Reinforce the lower front corner of a small boat's mainsail, where a downhaul and the foresail's sheet pull on one eyelet with up to 100 N. The sail is a single 0.5 mm layer of polyester cloth, and sets in a round belly of 1300 mm radius over a chord of 680 mm. From the corner its luff runs straight up, and its foot leaves at about 104 degrees to the luff, gently curved. The eyelet needs a 7.3 mm hole 21 mm aft of the luff, measured along the chord, and 16 mm above the corner, has a 12 mm rim, and clamps 1.5 mm of cloth in all. One reinforcement goes on each face of the sail, so two boats a year take four. They are sewn on, and live in sun and spray.

The eyelet's grip settles the thickness: 1.5 mm less the sail's 0.5 leaves 0.5 mm for each face, so I use the same polyester cloth as the sail, which also stretches alike. Bearing on the hole's edge drops from 27 MPa in one layer to 9 in three.

The outline follows luff and foot exactly, and is closed by an arc of 70 mm round the corner. An arc spreads the pull evenly into the sail, where a straight edge between the same ends would gather it at its middle, only 17 mm from the eyelet's centre. It gives some 125 mm of curved seam, so the stitches share well under 1 N per mm. The hole is cut together with the outline and lines up with the sail's. The model shows the patch bent to the belly; patch and sail are both rolled out flat for cutting, which puts the hole 21.7 mm from the luff. Laser cutting seals the edge, so it needs no hem that would add thickness.

The model, in FreeCAD:

```python
"""Main tack patch, bent as it lies on the set sail: the sail's corner is the origin, the luff runs up Y, the chord aft along X, and the belly is toward -Z."""

import math
import FreeCAD as App
import Part
from FreeCAD import Vector

CLOTH_T = 0.5
CRINGLE_D = 7.3
MAIN_CHORD = 680
MAIN_R = 1300
MAIN_FOOT = [(0, 0), (270, -41), (MAIN_CHORD, 0)]
MAIN_PATCH_R = 70
MAIN_CRINGLES = {"tack": (21, 16)}

MAIN_CAMBER = (MAIN_CHORD, MAIN_R)


def camber_centre(camber):
    return camber[0] / 2, math.sqrt(camber[1] ** 2 - camber[0] ** 2 / 4)


def on_cloth(camber, point):
    """A place in the middle of the cloth, and the direction square to it."""
    x, z = camber_centre(camber)
    normal = Vector(x - point[0], 0, math.sqrt((camber[1] - CLOTH_T / 2) ** 2 - (x - point[0]) ** 2))
    place = Vector(x, point[1], z) - normal
    return place, normal.normalize()


def cloth(outline, camber, layer, cringles):
    """Layer 0 is the sail, layer 1 a tape on its hollow face."""
    x, z = camber_centre(camber)
    start, along = Vector(x, -200, z), Vector(0, 1, 0)
    outer = Part.makeCylinder(camber[1] - layer * CLOTH_T, 400, start, along)
    inner = Part.makeCylinder(camber[1] - (layer + 1) * CLOTH_T, 400, start, along)
    prism = outline.translated(Vector(0, 0, -200)).extrude(Vector(0, 0, 400))
    piece = prism.common(outer.cut(inner))
    length = 8 * CLOTH_T
    for point in cringles.values():
        place, normal = on_cloth(camber, point)
        piece = piece.cut(Part.makeCylinder(CRINGLE_D / 2, length, place - normal * (length / 2), normal))
    return piece


def on_foot(distance):
    """The point of the foot's arc at a straight distance from the tack."""
    centre = Part.Arc(*[Vector(x, y, 0) for x, y in MAIN_FOOT]).toShape().Curve.Center
    angle = math.atan2(centre.y, centre.x) - math.acos(distance / (2 * centre.Length))
    return Vector(distance * math.cos(angle), distance * math.sin(angle), 0)


def tack_patch():
    """The sail's corner within the patch radius, laid flat."""
    tack = Vector(0, 0, 0)
    foot_end = on_foot(MAIN_PATCH_R)
    luff_end = Vector(0, MAIN_PATCH_R, 0)
    return Part.Face(Part.Wire([
        Part.Arc(tack, on_foot(MAIN_PATCH_R / 2), foot_end).toShape(),
        Part.Arc(foot_end, Vector(MAIN_PATCH_R, 0, 0), luff_end).toShape(),
        Part.LineSegment(luff_end, tack).toShape(),
    ]))


result = cloth(tack_patch(), MAIN_CAMBER, 1, MAIN_CRINGLES)
Part.show(result)
```
